A greased chain case needs a roller that presses from inside on the lower run of a 06B chain, 13.5 mm wide over its pins. It turns on a shoulder screw, 8 mm in diameter and 10 mm long under a head 13 mm across and 5 mm high, which stands on a flat bar. From the bar's face, the case's cover is only 15.7 mm away. The chain is driven by a 12-tooth sprocket at 30 rpm. In one direction of travel this run is the tight one, with up to 550 N, and pushes on the roller with about 110 N when the chain is new, and about 380 N once 2% of wear has been taken up. Some water may get in. Each crawler has four, so that is 100 a year.

Acetal runs on a steel pin with little grease, doesn't rust and is kind to chain plates. Turned from bar, it needs no tool for 100 a year.

The roller wants to be nearly as wide as the chain, but the pin's shoulder is only 10 mm long. A 13 mm shoulder with its 5 mm head would reach 18 mm from the bar and foul the cover at 15.7. So the roller is 13 mm long with a recess 14 mm wide and 3.2 mm deep, in which the head sits. The head then ends at 15 mm.

The 8.1 mm bore is 9.8 mm long, which leaves 0.2 mm of end play. At a worn chain's 380 N it carries 380 / (8.1 × 9.8) = 4.8 MPa, turning at about 45 rpm. The 24 mm outside leaves 5 mm of wall round the recess.

CAD program (build123d, mm):

```python
"""Tensioner."""

import math
from collections import namedtuple
from build123d import *

RING_LEAD = 0.6
Turned = namedtuple("Turned", "outside inside grooves recesses threads edge start leads", defaults=[(), (), (), (), 0.5, 0, ()])


def stepped(steps, start, edge, outward, leads=()):
    """One wall of a turned section as (r, z), its outside corners chamfered."""
    points, z0 = [], start
    for k, (d, z1) in enumerate(steps):
        for z, other, way in ((z0, k - 1, 1), (z1, k + 1, -1)):
            rise = (d - steps[other][0]) / 2 * outward if 0 <= other < len(steps) else math.inf
            size = min(RING_LEAD if d in leads else edge, rise * 0.6, (z1 - z0) * 0.3) if d and rise > 0.25 else 0
            run = size / math.tan(math.radians(20)) if d in leads else size
            points += [(d / 2 - outward * size, z), (d / 2, z + way * run)][::way] if size else [(d / 2, z)]
        z0 = z1
    return [p for k, p in enumerate(points) if not k or math.dist(p, points[k - 1]) > 1e-6]


def walls_of(t):
    return stepped(t.outside, t.start, t.edge, 1), stepped(t.inside or [(0, t.outside[-1][1])], t.start, t.edge, -1, t.leads)


def section_of(t):
    """The half section of a turned piece."""
    outside, inside = walls_of(t)
    with BuildSketch(Plane.XZ) as section:
        Polygon(*outside, *reversed(inside), align=None)
        for d, z0, z1 in t.grooves:
            with Locations((d / 2, z0)):
                Rectangle(50, z1 - z0, align=Align.MIN, mode=Mode.SUBTRACT)
        for d, z0, z1 in t.recesses:
            with Locations((0, z0)):
                Rectangle(d / 2, z1 - z0, align=Align.MIN, mode=Mode.SUBTRACT)
    return section.sketch


TENSIONER_D = 24
TENSIONER_L = 13
ROLLER_PIN_L = 10
TENSIONER = Turned([(TENSIONER_D, TENSIONER_L)], [(8.1, ROLLER_PIN_L - 0.2), (14, TENSIONER_L)])

with BuildPart() as roller:
    revolve(section_of(TENSIONER), Axis.Z)

result = roller.part
```
